- Encloses the encoder at the tail of a servo motor, against dust and splashes (IP54).
- Datum: rear face of the metal end shield, z = 0, z rearward, on the motor axis.
- Shield: 79 mm across flats, corners cut away beyond 26 mm from both centre lines; about 100 °C. A ring on it, 72 across, stands 3 high.
- Gasket between: 1.5 mm sponge, to be squeezed to 1 mm.
- Four M3 × 25 cap screws into the shield at x/y 22/35, −35/22, −22/−35, 35/−22; thread from z = 0 to −6.
- Inside: 50 mm round board; parts and wire reach z = 21.2.
- Outlet box on the +y flat, x ±14, z 1.5 to 20.5; two tapping screws 2.2 mm, x/z 10/5.8 and −10/16.4, held 44.5 from the axis. A plug 9.2 mm across its corners passes at x/z 0.5/13.2.
- Space ends at z = 45.
- 20,000 a year.

A warm shield and a sealed joint call for a plastic that keeps its shape. Glass-filled PBT does so at 100 °C and takes up little water. Moulding forms the bosses, pockets and outlet seat together.

The cover follows the shield's outline, with 2 mm walls, and ends at z = 27. Its ceiling at z = 25 clears the wire by 3.8 mm. Draft is only 0.6°, or 0.27 mm a side over the 26 mm height, so the side under the outlet box needs little levelling.

Screw heads sit at z = 20 in open pockets, which gives the M3 × 25 screws 5 mm of thread. Below each, a 1 mm foot passes through the gasket and lands on the shield. The screws clamp on these feet, and the sponge is squeezed by exactly a third.

On the +y side a level pad cancels the draft under the outlet box. Two posts take its screws, and a 10 mm hole passes the plug. One slide in the mould forms this side.

The model, in CadQuery:

```python
"""Rear cover, in the motor's frame: z runs rearward from the front flange's face, so the brief's z = 0, the shield's rear face, is z = 120 here."""

import math
import cadquery as cq

BODY, FLAT, CHANNEL_R, LOBE_R = 79, 26, 7, 2  # across flats; half a flat; radii of the corner channels
SHIELD_END = 120
MOTOR_END = 147
PINWHEEL = (22, 35)  # cover screws, off the axis
BLEND = 0.5
CORE_DRAFT = 3
GASKET_GAP = 1
COVER_STOP_D = 5.4
MOULD_DRAFT = 1
WALL = 2
COVER_Z = SHIELD_END + GASKET_GAP
COVER_SEAT, COVER_POCKET, COVER_BOSS_D, COVER_DRAFT = 140, 6.4, 9.4, 0.6
ENCODER_BOX = [(14, 121.5), (-4, 121.5), (-14, 131.5), (-14, 140.5), (14, 140.5)]  # x, z
ENCODER_POST_TOP = 44.5
ENCODER_SCREWS = [(10, 125.8), (-10, 136.4)]
ENCODER_HOLE = (0.5, 133.2)
ENCODER_HOLE_D = 10  # passes the lead's plug
UP, DOWN, BACK, FRONT = (0, 1, 0), (0, -1, 0), (0, 0, 1), (0, 0, -1)


def pinwheel(x, y):
    return [(x, y), (-y, x), (-x, -y), (y, -x)]


def posts(places, d, length, way, draft):
    """Round posts or holes, d across at their start."""
    end_r = d / 2 - length * math.tan(math.radians(draft))
    return cq.Workplane("XY").newObject(
        [cq.Solid.makeCone(d / 2, end_r, length, cq.Vector(*p), cq.Vector(*way)) for p in places]
    )


def plan(points):
    return [(z, x) for x, z in points]


def at_z(points, z):
    return [(x, y, z) for x, y in points]


def at_y(points, y):
    return [(x, y, z) for x, z in points]


def body_outline(z, inset=0, shrink=0):
    """The motor's section: a square with a channel at each corner for the mounting screws."""
    side, flat = BODY / 2 - inset - shrink, FLAT - inset - shrink
    channel = CHANNEL_R + inset + shrink
    lobe = 0 if inset else LOBE_R - shrink
    centre = flat + channel
    diagonal = math.sqrt(0.5)
    bulge = lobe * (1 - diagonal)
    middle = centre - channel * diagonal
    corner = [
        (side, flat - lobe),
        (side - bulge, flat - bulge),
        (side - lobe, flat),
        (centre, flat),
        (middle, middle),
        (flat, centre),
        (flat, side - lobe),
        (flat - bulge, side - bulge),
        (flat - lobe, side),
    ]
    outline = cq.Workplane("XY", origin=(0, 0, z)).moveTo(side, lobe - flat)
    for p in zip(*[pinwheel(*point) for point in corner]):
        outline = outline.lineTo(*p[0])
        if lobe:
            outline = outline.threePointArc(p[1], p[2])
        outline = outline.lineTo(*p[3]).threePointArc(p[4], p[5]).lineTo(*p[6])
        if lobe:
            outline = outline.threePointArc(p[7], p[8])
    return outline.close().val()


def drafted_body(start, end, angle, inset=0):
    """The motor's section from one z to another, narrowing by the draft."""
    shrink = (end - start) * math.tan(math.radians(angle))
    sections = [body_outline(start, inset), body_outline(end, inset, shrink)]
    return cq.Workplane(obj=cq.Solid.makeLoft(sections, True))


COVER_SCREWS = pinwheel(*PINWHEEL)


def cover_pockets():
    """Room for the cover screws' heads, open to the corner of each lobe."""
    size = COVER_POCKET / 2 + 10
    x, y = (v + 10 - size / 2 for v in PINWHEEL)
    pocket = (
        cq.Workplane("YX", origin=(x, y, MOTOR_END))
        .placeSketch(cq.Sketch().rect(size, size).vertices().fillet(COVER_POCKET / 2))
        .extrude(MOTOR_END - COVER_SEAT, taper=MOULD_DRAFT)
    )
    return [pocket.rotate((0, 0, 0), (0, 0, 1), 90 * k) for k in range(4)]


high = MOTOR_END - COVER_Z
cover = drafted_body(COVER_Z, MOTOR_END, COVER_DRAFT).faces(">Z").edges().chamfer(1)
cover = cover.cut(drafted_body(COVER_Z, MOTOR_END - WALL, COVER_DRAFT, WALL))

boss_places = [(x - math.copysign(0.6, x), y - math.copysign(0.6, y)) for x, y in COVER_SCREWS]
cover = cover.union(posts(at_z(boss_places, MOTOR_END - WALL), COVER_BOSS_D, high - WALL, FRONT, 0.5))
for pocket in cover_pockets():
    cover = cover.cut(pocket)
cover = cover.union(posts(at_z(COVER_SCREWS, COVER_Z), COVER_STOP_D, GASKET_GAP, FRONT, CORE_DRAFT))
cover = cover.cut(posts(at_z(COVER_SCREWS, SHIELD_END), 3.6, COVER_SEAT - SHIELD_END, BACK, 0.5))

# level seat for the outlet box
seat = cq.Workplane("ZX", origin=(0, BODY / 2 - 1, 0)).polyline(plan(ENCODER_BOX)).close().extrude(1)
cover = (
    cover.union(seat)
    .union(posts(at_y(ENCODER_SCREWS, BODY / 2), 4.6, ENCODER_POST_TOP - BODY / 2, UP, MOULD_DRAFT))
    .cut(posts(at_y(ENCODER_SCREWS, ENCODER_POST_TOP), 1.8, 5.8, DOWN, 0.5))
    .cut(posts(at_y([ENCODER_HOLE], BODY / 2), ENCODER_HOLE_D, 3, DOWN, MOULD_DRAFT))
)

# the inside corners under the roof
cover = cover.edges().filter(lambda e: abs(e.Center().z - (MOTOR_END - WALL)) < 0.01).fillet(BLEND)

result = cover
```
